We need the straight middle section of an inflatable hull for a small survey catamaran. It lies between a tapered bow and a domed stern, which are made separately.

- Datum: the section's fore end. The stern joins at 1,235 mm.
- Bow and stern are of PVC-coated fabric. Each enters this section by 20 mm, with an outside diameter of 218 mm.
- A seam tape of PVC-coated polyester, 30 mm wide and 1 mm thick, is supplied for the inside of a long seam along the keel. It runs from 20 to 1,215 mm, between the ends of bow and stern.
- Saddles shaped to a 220 mm cylinder, 88 mm long, sit on top at 150 and 1,035 mm. Patches of PVC-coated fabric, 148 x 132 mm, are joined to the top at 395 and 860 mm.
- Two valves with 35.8 mm bodies and soft PVC flanges, 62 mm across, sit at 235 and 530 mm, on the inboard (starboard) side, 65 degrees from the top.
- Working pressure is 0.2 bar; a relief valve opens at 0.25 bar.
- It must roll up for transport, and stand salt water, sun and sand.
- Ten a year.

Since the hull rolls up and its neighbours are PVC-coated fabric, I use the same: polyester with a PVC coating, 1 mm thick. It welds to bow and stern by hot air and takes the valves' PVC flanges with solvent cement.

At 0.25 bar the hoop pull is 0.025 N/mm² x 110 mm = 2.75 N per mm, or 138 N on a 50 mm strip, which is modest for a coated polyester.

The section is a plain cylinder, 220 mm across and 1,235 mm long, so it can be cut as one flat panel and closed by a single long seam. That seam lies along the keel, away from both valves and from the saddles on top. The panel's edges butt there, and the tape, welded inside by hot air with 15 mm on each edge, carries the hoop pull across. The two valve holes are 36 mm, cut while the panel is flat. At ten a year, a flat cut needs no tool of its own.

CAD program (FreeCAD, mm):

```python
"""Port float. The parallel body: one panel, with its seam along the keel.

x runs aft, y to starboard, z up from the keel. The section's fore end lies at x = -300.
"""

import FreeCAD as App
import Part
from FreeCAD import Vector

FLOAT_L, FLOAT_R = 2000, 110
FLOAT_WALL = 1
BOW = [(-965, 174, 266), (-890, 138, 260), (-790, 96, 251), (-680, 58, 241), (-560, 28, 232), (-430, 8, 224), (-300, 0, 2 * FLOAT_R)]  # x, keel, top
STERN_DOME = 65
BODY_FORE, BODY_AFT = BOW[-1][0], FLOAT_L / 2 - STERN_DOME  # the seams at the ends of the parallel body
VALVE_X, VALVE_ANGLE, VALVE_HOLE = (-65, 230), 65, 36  # inflation and relief, inboard, degrees from the top


def section(x, z):
    # local z runs aft, local x points down to the keel, where a cylinder has its seam
    return App.Placement(Vector(x, 0, z), App.Rotation(Vector(0, 1, 0), 90))


def valve_seats(side):
    turn = App.Rotation(Vector(1, 0, 0), side * VALVE_ANGLE)
    return [App.Placement(Vector(x, 0, FLOAT_R) + turn.multVec(Vector(0, 0, FLOAT_R)), turn) for x in VALVE_X]


side = -1

length = BODY_AFT - BODY_FORE
part = Part.makeCylinder(FLOAT_R, length).cut(Part.makeCylinder(FLOAT_R - FLOAT_WALL, length))
part = part.transformed(section(BODY_FORE, FLOAT_R).toMatrix())

hole = Part.makeCylinder(VALVE_HOLE / 2, 20, Vector(0, 0, -10))
for seat in valve_seats(side):
    part = part.cut(hole.transformed(seat.toMatrix()))

result = part
Part.show(result)
```
